- Carries the line pole of a two-pole 50 A rail breaker, 92 mm high. Closed once, for good.
- Datum: x=0 rail seat (front negative), y=0 bottom, z=0 mid-pole. Pairs are x/y, mm.
- The next pole closes it at z=7.7. Its outer face, z=−9.2, stands against other devices.
- Rail: 35 mm, 1 mm lips, top edge y=69; a separate latch holds the lower lip. Front window: 46 mm.
- Pivot pins 2×16: −56.5/55, −45/41.
- Rivets 2.5 mm: −55/71.1, −57/32.1, 1.1/79.9, and −25.8/49.6 between live parts.
- Contact spring pushes up 15 N at −41.2/56.
- Coil yoke: x −37.4 to −27.4, y 56–73.4.
- Arc stack: x −20.2 to −2.6, y 50–68; gas leaves at the top rear.
- Top terminal: screw axis y=85.2, 2.5 Nm; cable enters at x −24.7 to −17.7.
- Terminal housing snaps on below y=29, a bottom insert at −5.4/12.7.
- Handle: drum of 7 mm radius on the pin at −56.5/55.
- Bimetal's bracket, 7×1.2 strip, hooks under the floor at x −21.7 to −20.5; its M2.5 setting nut sits at −14.5/27.2.
- IP20, −25 to 40 °C; 200,000 a year.

The shell is a tub with one open side, so the pole's parts are laid in from there. It is injection moulded in flame-retardant glass-filled polyamide, as an arc burns inside it. Slides form the front and top openings.

- Walls are about 1.4 mm. A draft of 0.55° widens the room toward its open side.
- The rail recess is 35.7 mm at mid-depth, 0.7 mm over the rail, as the draft narrows it to 35.5 mm at the outer face. A rail at its upper limit, 35.3 mm, has 0.2 mm left there; a recess of 35.4 mm would narrow to 35.2 mm and jam. So the lower edge lies at y=33.3. The next pole's shell and side cover need the same edge, 0.3 mm below y=33.6, which is asked of their designer. A fixed hook reaches nearly 3 mm behind the upper lip.
- The front is 45.2 mm at its widest, inside the 46 mm window.
- Pivot pins stand in blind holes, so they don't reach the outer face.
- The rivet between live parts gets a 4.6 mm sleeve that runs 1 mm past the seam, so the seam doesn't bare it.
- The 15 N spring bears on a 1.3 mm rib tied to walls at both sides.
- Four slots vent the arc, behind a wall that parts them from the terminal.
- Rivet seats are sunk 1.1 mm, which keeps the side flat.

The model, in FreeCAD:

```python
"""Phase shell."""

import math
import FreeCAD as App
import Part
from FreeCAD import Vector

WIDTH, HEIGHT, PITCH = 36, 92, 17.6
HALF = 7.7  # half the depth of a pole's room
OUTSIDE = (WIDTH - PITCH) / 2
WALL, DRAFT, PLAY, SEAM = 1.4, 0.55, 0.15, 0.1
BACK, SHOULDER, NOSE_LOW, NOSE_HIGH = 5.5, -44.3, 29, 74  # nose: DIN 43880
RAIL_LOW, RAIL_HIGH, RAIL_LIP = 33.3, 69, 1.1  # recess for a 35 mm top-hat rail, IEC 60715; clears 35.3 mm at the outer face
STEP, RECESS = -10.4, 0.25  # edge and depth of the cooling recess in each side
TOE_BACK = -5.4
TOE_HIGH = 12.7
HEEL = 5
FLOOR = NOSE_LOW + WALL
NOSE = [(-60.5, NOSE_HIGH, 0.9), (-66.7, 58, 46), (-60.9, 36, 20), (-60.7, NOSE_LOW, 0.9)]
OUTLINE = [(SHOULDER, NOSE_HIGH), *NOSE, (STEP, NOSE_LOW), (STEP, TOE_HIGH), (TOE_BACK, TOE_HIGH), (TOE_BACK, HEEL),
           (BACK, HEEL, 1), (BACK, 30.8), (4, 32.5), (3.3, 32.5), (3.3, 31.5), (1.6, 31.5), (1.6, RAIL_LOW), (0, RAIL_LOW),
           (0, RAIL_HIGH), (RAIL_LIP, RAIL_HIGH), (2.3, 66, 0.4), (3.3, 66.2, 0.4), (BACK, 75), (BACK, HEIGHT, 1),
           (-42.9, HEIGHT, 0.4), (SHOULDER, 83, 80)]
RIVETS = [(-55, 71.1), (-57, 32.1), (-25.8, 49.6), (1.1, 79.9)]
RIVET_D = 2.5
SINK_D = 4
SINK = 1.1
BOSS = 2.4
SLEEVED, SLEEVE_END = RIVETS[2], (PITCH - SEAM) / 2  # two sleeves cover this rivet and meet inside the partition, 6.3 mm from live copper
DIMPLES = [(-41.6, 79.1), (-7.7, 16.5)]
DIMPLE = 2
PHASE_DIMPLES = [(-57.1, 64.9, 1.6), (1.8, 74.8, 1.6), (-2, 22.5, 1.6), (-2, 18.4, 3.4)]
POCKET_HALF, POCKET_HIGH, POCKET_LOW, SEAL_Y = 6.8, (-62.9, 65.7), (-63.3, 44.3), 55.5
SCORE_Y, SCORE = 78, 0.25  # the fine line under the line terminals' screws
VENTS = [-8.8 + 2.8 * k for k in range(4)]
TERMINAL_Y, ACCESS_D, COLLAR = 6.8, 6.5, -41.2
STRIP_T = 1.2
STRIP_W = 7
PLATE_X, MOUTH, MOUTH_W = -25.9, 7, 7.5
CAGE_T = 2.5
CAGE_W = 8
CAGE_H = 8.6
CAGE_GUIDE = CAGE_W / 2 + CAGE_T + PLAY
CAGE_STOP = STEP + SEAM
SCREW_L = 12.7
ROOF = TERMINAL_Y + CAGE_H / 2 + PLAY
SHELF, SHELF_T, GUIDE_Y = HEIGHT - ROOF, 2, 84.7  # wall under the line terminals, and guides of their cages
HUB, PIVOT = Vector(-56.5, 55, 0), Vector(-45, 41, 0)
LINK_FOOT = Vector(-53.85, 43, 0)
PIN_D = 2
PIN_L = 16
DRUM_R = 7
DRUM_HALF = 3.2
CRANK = 4.7
OVER_CENTRE = 10
SWING = 72  # degrees that the handle turns until the open contact carrier meets its stop
RELEASE_Z = (-5.5, -3.3)
CARRIER_Z = (-3, -1)
CARRIER_TOP = 43.8
ARM_TOP = 45.5
SPRING_X = -41.2
HANDLE_SPRING = {"radius": 2.5, "leg": 4}
SPRING_EYE_AT = 42
COIL_D = 2.8
COIL_R = 5.05
COIL_X = PLATE_X - COIL_R - COIL_D / 2
YOKE_T, YOKE_W, YOKE_LOW, YOKE_HIGH = 1, 10, 57, 72.4
CORE_HEAD = (4.4, 0.5)
SETTING_X = -14.5
NUT_Y = 27.2
NUT_H = 2
ARC_PITCH = 1.8
CHEEK_RIM = 1.6
CHUTES = {"Phase": {"plates": 9, "length": 18, "place": Vector(-18.6, 50, 0)}}
PAD_T = 3
SENSOR_X = PLATE_X + STRIP_T + PAD_T / 2
BRACKET_X = SENSOR_X + PAD_T / 2
NUT_BOSS, NUT_HALF = (BRACKET_X + STRIP_T + 0.05, NUT_Y - 1.3, STEP + 0.5, NOSE_LOW + 0.5), 4.4  # its front anchors the bracket
TEST_SEAT = -57.4
LATCH_TRAVEL = 2.6
LATCH_SPRING_X = -2.9
LATCH_LUG = 27.5
FITTED = {"Contact spring": 10.5, "Latch spring": 11}
CONTACT_SEAT = ARM_TOP + FITTED["Contact spring"]
LATCH_SEAT = LATCH_LUG - FITTED["Latch spring"]
TUB = [(-59.6, 34.5), (-54.6, 34.5, BOSS), (-54.6, FLOOR), (-WALL, FLOOR), (-WALL, 70.4), (3, 70.4), (4.1, 75.2), (4.1, 77.5),
       (-1.3, 77.5, 2.3), (-1.3, 82.3, 2.3), (4.1, 82.3), (4.1, HEIGHT - WALL), (COLLAR, HEIGHT - WALL), (COLLAR, 79),
       (-42.9, 77), (-42.9, 72.6), (-52.6, 72.6), (-52.6, 68.7, 2.3), (TEST_SEAT, 68.7), (TEST_SEAT, 72.6), (-59.5, 72.6),
       (-61.5, 66.2), (-58, 63.2), (-56.7, 63.2), (-56.7, 55), (-58.3, 48.2), (-59, 48.2), (-61.8, 44.2), (-59.6, 36)]
LATCH_ROOM = [(-9, NOSE_LOW), (-9, 14.1), (-3.7, 14.1), (-3.7, 6.4), (4.1, 6.4), (4.1, NOSE_LOW)]

ORIGIN, X, Y, Z = Vector(0, 0, 0), Vector(1, 0, 0), Vector(0, 1, 0), Vector(0, 0, 1)


def turned(point, centre, angle):
    return centre + App.Rotation(Z, angle).multVec(point - centre)


def polar(centre, radius, angle):
    return turned(centre + Vector(radius, 0, 0), centre, angle)


def bearing(start, end):
    return math.degrees(math.atan2(end.y - start.y, end.x - start.x))


def joint_of(first, first_arm, second, second_arm):
    """Where two arms meet, to the left of the line from the first pivot to the second."""
    span = (second - first).Length
    lean = math.degrees(math.acos((first_arm**2 + span**2 - second_arm**2) / (2 * first_arm * span)))
    return polar(first, first_arm, bearing(first, second) + lean)


LINK_HEAD = polar(HUB, CRANK, bearing(HUB, LINK_FOOT) - OVER_CENTRE)
LINK_L = (LINK_FOOT - LINK_HEAD).Length
SPRING_TURN = SPRING_EYE_AT + math.degrees(math.atan2(HANDLE_SPRING["leg"], HANDLE_SPRING["radius"]))
OPEN = (bearing(PIVOT, LINK_FOOT) - bearing(PIVOT, joint_of(PIVOT, (LINK_FOOT - PIVOT).Length, turned(LINK_HEAD, HUB, SWING), LINK_L))) % 360


def rounded(corners, grow, z):
    """Start, end, centre and turn of each corner of an anticlockwise outline, grown outward.

    A third number rounds its corner; a sharp corner has no centre.
    """
    points = [Vector(c[0], c[1], z) for c in corners]
    radii = [c[2] if len(c) > 2 else 0 for c in corners]
    stops = []
    for before, here, after, radius in zip([points[-1], *points], points, [*points[1:], points[0]], radii):
        back, on = (here - before).normalize(), (after - here).normalize()
        turn = math.atan2(back.cross(on).z, back.dot(on))
        back_out, on_out = Vector(back.y, -back.x, 0), Vector(on.y, -on.x, 0)
        if radius:
            bend = math.copysign(radius, turn)
            reach = bend * math.tan(turn / 2)
            start = here - back * reach + back_out * grow
            end = here + on * reach + on_out * grow
            centre = here - back * reach - back_out * bend
        else:
            start = end = here + back_out * grow + back * (grow * math.tan(turn / 2))
            centre = None
        stops.append((start, end, centre, math.degrees(turn)))
    return stops


def profile(stops):
    edges = []
    for k, (start, end, centre, turn) in enumerate(stops):
        edges.append(Part.makeLine(stops[k - 1][1], start))
        if centre is not None:
            edges.append(Part.Arc(start, turned(start, centre, turn / 2), end).toShape())
    return Part.Face(Part.Wire(edges))


def oblong(x0, y0, x1, y1, radius=0):
    return [(x0, y0, radius), (x1, y0, radius), (x1, y1, radius), (x0, y1, radius)]


def prism(corners, low, high, lean=DRAFT, true_at=0):
    """An extrusion that narrows upward by its draft, and has the outline's size at true_at."""
    slope = math.tan(math.radians(lean))
    bottom = rounded(corners, (true_at - low) * slope, low)
    top = rounded(corners, (true_at - high) * slope, high)
    faces = [profile(bottom), profile(top)]
    for k, (start, end, centre, turn) in enumerate(bottom):
        before = bottom[k - 1][1]
        faces.append(Part.Face(Part.makePolygon([before, start, top[k][0], top[k - 1][1], before])))
        if centre is not None:
            faces.append(Part.makeLine(start, top[k][0]).revolve(centre, Z, turn))
    return Part.Solid(Part.Shell(faces))


def slab(corners, low, high):
    return profile(rounded(corners, 0, low)).extrude(Vector(0, 0, high - low))


def disc(centre, radius, low, high):
    return Part.makeCylinder(radius, high - low, Vector(centre[0], centre[1], low))


def drafted_disc(centre, radius, low, high, lean=DRAFT, true_at=0):
    slope = math.tan(math.radians(lean))
    return Part.makeCone(radius + (true_at - low) * slope, radius + (true_at - high) * slope, high - low,
                         Vector(centre[0], centre[1], low))


def sector(centre, inner, outer, start, end, low, high):
    base = Vector(centre.x, centre.y, low)
    ring = Part.makeCylinder(outer, high - low, base, Z, end - start).cut(Part.makeCylinder(inner, high - low, base))
    return ring.rotated(base, Z, start)


def rib(x0, y0, x1, y1, top=HALF, true_at=0):
    return prism(oblong(x0, y0, x1, y1), -HALF - 0.2, top, true_at=true_at)


def notch(x0, y0, x1, y1, bottom=-HALF):
    return prism(oblong(x0, y0, x1, y1), bottom, OUTSIDE, -DRAFT, min(bottom + 3, 0))


def from_front(corners, depth, lean=DRAFT):
    """A core that enters from the front as far as x = depth; the corners are in (-z, y)."""
    return prism(corners, -72, depth, lean, depth).rotated(ORIGIN, Y, 90)


def from_top(corners, lean=3, depth=WALL + 0.2):
    """A core in the top wall; the corners are in (x, z)."""
    return prism(corners, -HEIGHT - 5, depth - HEIGHT, lean, -HEIGHT + WALL).rotated(ORIGIN, X, 90)


def access_hole(y):
    """The screwdriver's way to a terminal screw, along x."""
    r = ACCESS_D / 2
    section = [(0, -72), (r + 1.85, -72), (r + 1.55, -44.5), (r + 0.05, -43.2), (r, COLLAR + 0.1), (0, COLLAR + 0.1), (0, -72)]
    face = Part.Face(Part.makePolygon([Vector(x, y + radius, 0) for radius, x in section]))
    return face.revolve(Vector(0, y, 0), X, 360)


def front_openings():
    """What the front slide forms in a shell."""
    pocket = slab([(-70, 71.7), POCKET_HIGH, polar(HUB, DRUM_R - 0.1, 105), HUB, polar(HUB, DRUM_R - 0.1, 240), POCKET_LOW, (-70, 35)],
                  -OUTSIDE, OUTSIDE)
    pocket = pocket.cut(disc(HUB, DRUM_R, -OUTSIDE, OUTSIDE))
    pocket = pocket.fuse(slab([(-64, SEAL_Y - 0.8), (-62.8, SEAL_Y - 0.6), (-62.8, SEAL_Y + 0.6), (-64, SEAL_Y + 0.8)], -OUTSIDE, OUTSIDE))
    pocket = pocket.removeSplitter().common(from_front(oblong(-HALF - 1, 40, POCKET_HALF, 66.5), HUB.x))
    return [pocket,
            from_front(oblong(-DRUM_HALF - PLAY, HUB.y - DRUM_R - PLAY, DRUM_HALF + PLAY, HUB.y + DRUM_R + PLAY), HUB.x),
            access_hole(HEIGHT - TERMINAL_Y),
            from_front(oblong(-5, 38.9, 0, 40.9), -60, 2)]


def top_openings():
    """What the top slide forms: wire mouth, groove and arc vents."""
    mouth, head = PLATE_X + STRIP_T, PLATE_X - SCREW_L
    cores = [from_top(oblong(mouth, -MOUTH_W / 2, mouth + MOUTH, MOUTH_W / 2, 0.8), 12),
             from_top(oblong(head, -6.3, head + 2, 6.3), depth=0.4)]  # blind, as conductors are clamped only in the cage
    return cores + [from_top(oblong(x, -3.5, x + 1.4, 6)) for x in VENTS]


def tub(back, top, seat):
    """Walls, seats for the mechanism and the terminal, and rivet holes."""
    room = prism(TUB, -HALF, OUTSIDE, -DRAFT).fuse(drafted_disc(HUB, DRUM_R - 1.2, -HALF, OUTSIDE, -DRAFT)).removeSplitter()
    room = room.cut(prism(oblong(-64, 50, -61.8, 60), -HALF - 1, OUTSIDE + 1))
    yoke = COIL_X - YOKE_W / 2 - PLAY, YOKE_LOW - YOKE_T - PLAY, COIL_X + YOKE_W / 2 + PLAY, YOKE_HIGH + YOKE_T + PLAY
    shell = prism(OUTLINE, back, top)
    shell = shell.cut(room).cut(prism(LATCH_ROOM, -HALF, OUTSIDE, -DRAFT))
    # Shelf, back stop and guide of the line terminal
    shell = shell.fuse([rib(-42, SHELF - SHELF_T, CAGE_STOP + 0.5, SHELF),
                        rib(CAGE_STOP, SHELF - SHELF_T, CAGE_STOP + 1.1, HEIGHT - 1)]).removeSplitter()
    shell = shell.cut(notch(PLATE_X - PLAY, SHELF - 3, PLATE_X + STRIP_T + PLAY, SHELF + 1, -STRIP_W / 2 - PLAY))
    shell = shell.cut(notch(PLATE_X, SHELF - 1, PLATE_X + STRIP_T + 1.9, SHELF + 1, -STRIP_W / 2))  # for the tip of a comb's pin
    shell = shell.fuse(rib(-39, GUIDE_Y, CAGE_STOP + 0.5, GUIDE_Y + 1.1, -CAGE_GUIDE)).removeSplitter()
    # Seat of the yoke, which shuts the tube in under the shelf
    shell = shell.fuse(rib(yoke[0] - 1.1, yoke[1] - 1.1, yoke[2] + 2.3, yoke[3] + 1.8, -STRIP_W / 2 - PLAY)).removeSplitter()
    shell = shell.cut(notch(*yoke))
    # Seat of the contact spring, and walls that part the solenoid from the spring and the contacts
    shell = shell.fuse([rib(SPRING_X - 3.8, seat, SPRING_X + 3, seat + 1.3), rib(SPRING_X - 3.8, 52, SPRING_X - 2.6, seat + 0.5, 3),
                        rib(SPRING_X - 3, 54, SPRING_X + 3, seat + 0.5, -2.6),
                        rib(SPRING_X + 2.5, 52, SPRING_X + 3.45, seat + 1.3)]).removeSplitter()
    low, high, end = 54.3, YOKE_LOW - YOKE_T - CORE_HEAD[1] - PLAY, PLATE_X - PLAY
    screen = [(COIL_X + 1.1, low), (-27.3, low), (end, 55.45), (end, 56.6), (end - 1, 56.6), (end - 1, 55.9), (end - 1.6, high), (COIL_X + 1.1, high)]
    shell = shell.fuse([rib(SPRING_X + 3, low, COIL_X - 1.1, high), prism(screen, -HALF - 0.2, HALF)]).removeSplitter()
    # Stops of the handle spring's tail and the open carrier, and the pivots' bosses
    tail_stop = prism(oblong(2.7, 7.2, 4.3, 9), -HALF - 0.2, HALF, true_at=HALF - 0.5)
    tail_stop = tail_stop.rotated(ORIGIN, Z, SPRING_TURN + 270).translated(HUB)
    stop = prism(oblong(-52.5, CARRIER_TOP + 0.03, -50.5, CARRIER_TOP + 4.2), -HALF - 0.2, CARRIER_Z[1] - 0.1, true_at=CARRIER_Z[0])
    stop = stop.rotated(PIVOT, Z, -OPEN)
    shell = shell.fuse([tail_stop, stop, drafted_disc(HUB, 2.1, -HALF - 0.2, -DRUM_HALF - 0.3),
                        drafted_disc(PIVOT, 2.7, -HALF - 0.2, RELEASE_Z[0] - 0.1)]).removeSplitter()
    shell = shell.cut(pin_holes())
    # Slots for the bracket, the housing's tongue and the insert's barb and tab
    shell = shell.cut([notch(BRACKET_X - 0.05, 28, BRACKET_X + STRIP_T + 0.5, 31, -STRIP_W / 2 - PLAY), notch(SHOULDER - 0.1, 28, SHOULDER + 2, 31),
                       notch(TOE_BACK - 1, 10.8, TOE_BACK + 0.75, TOE_HIGH), notch(TOE_BACK - 1.35, 12, TOE_BACK, TOE_HIGH + 1.5)])
    shell = shell.cut([drafted_disc(at, RIVET_D / 2 + 0.1, back, top, -DRAFT, back) for at in RIVETS if at != SLEEVED])
    # Spring seat, stop and guides of the rail latch
    x, seat = LATCH_SPRING_X, LATCH_SEAT
    shell = shell.fuse([rib(x - 3, seat - 1.2, -1.05, seat), rib(x - 3, seat - 0.5, x - 1.9, seat + 6),
                        rib(x - 2.5, seat - 0.5, x + 1, seat + 3, -1.9),
                        rib(1.65, 23.2, 4.5, 27 - LATCH_TRAVEL)]).removeSplitter()
    return shell.cut([notch(-1.05, 4, 1.65, 7), notch(RAIL_LIP - PLAY, 28, 4.15, 35)])


def chute_box():
    """The room that an arc chute takes in its pole."""
    chute = CHUTES["Phase"]
    at, last = chute["place"], (chute["plates"] - 1) * ARC_PITCH + CHEEK_RIM
    return at.x - CHEEK_RIM - PLAY, at.y - PLAY, at.x + last + PLAY, at.y + chute["length"] + PLAY


def pin_holes():
    return [disc(at, PIN_D / 2 + 0.03, -PIN_L / 2 - 0.1, PIN_L / 2 + 0.1) for at in (HUB, PIVOT)]


def make_phase_shell():
    front, low, rear, high = chute_box()
    x, y = SLEEVED
    shell = tub(-OUTSIDE, HALF, CONTACT_SEAT)
    # Barrier with the middle rivet's sleeve
    barrier = [(x + BOSS + 1.1, y - BOSS + 1), (x + BOSS + 1.1, SHELF - 0.5), (x + BOSS, SHELF - 0.5), (x + BOSS, y + BOSS),
               (x - BOSS, y + BOSS, BOSS - 0.1), (x - BOSS, y - BOSS, BOSS - 0.1), (x + BOSS, y - BOSS)]
    shell = shell.fuse(prism(barrier, -HALF - 0.2, HALF)).removeSplitter()
    shell = shell.fuse(disc(SLEEVED, BOSS - 0.1, HALF, SLEEVE_END)).removeSplitter()
    shell = shell.cut(drafted_disc(SLEEVED, RIVET_D / 2 + 0.05, -OUTSIDE, OUTSIDE, -DRAFT, -OUTSIDE))
    # Seats of the arc chute and the setting nut
    seats = [rib(x0, 58, x0 + 1.2, 64, -5.5) for x0 in (front - 1.2, rear)]
    seats += [rib(x0, high, x0 + 3, high + 1.15) for x0 in (-19, -13, -7)]
    seats.append(rib(-19, low - 1.15, -4, low, -5.5))
    seats.append(prism(oblong(*NUT_BOSS), -NUT_HALF, NUT_HALF))
    shell = shell.fuse(seats).removeSplitter()
    shell = shell.cut([notch(SETTING_X - 2.6, NUT_Y, SETTING_X + 2.6, NUT_Y + NUT_H + 0.1, -3),
                       notch(SETTING_X - 1.35, 25, SETTING_X + 1.35, 31, -1.35)])
    # Outer face
    dimples = [(*at, SINK_D) for at in DIMPLES] + PHASE_DIMPLES
    body = slab(OUTLINE, -OUTSIDE, 0)
    pads = [disc(at, d / 2 + 0.9, -HALF - 0.2, DIMPLE + 0.9 - OUTSIDE).common(body) for *at, d in dimples if at[1] > 70 or at[0] < -7]
    shell = shell.fuse(pads).removeSplitter()
    shell = shell.cut([disc(at, d / 2, -OUTSIDE, (DIMPLE if at[1] > 70 or at[0] < -7 else 0.7) - OUTSIDE) for *at, d in dimples])
    shell = shell.cut([disc(at, SINK_D / 2, -OUTSIDE, SINK - OUTSIDE) for at in RIVETS])
    shell = shell.cut([slab(oblong(-70, 20, STEP, 99), -OUTSIDE, RECESS - OUTSIDE),
                       sector(PIVOT, 5.9, 7.2, 27, 73, -OUTSIDE, -HALF + 0.1),
                       disc((-63, SEAL_Y), 0.55, -OUTSIDE, -POCKET_HALF + 0.1)])
    score = Part.makeBox(1 + SCORE, SCORE, OUTSIDE, Vector(SHOULDER - 1, SCORE_Y, 0))
    shell = shell.cut([*front_openings(), *top_openings(), score])
    return shell.removeSplitter()


result = make_phase_shell()
Part.show(result)
```
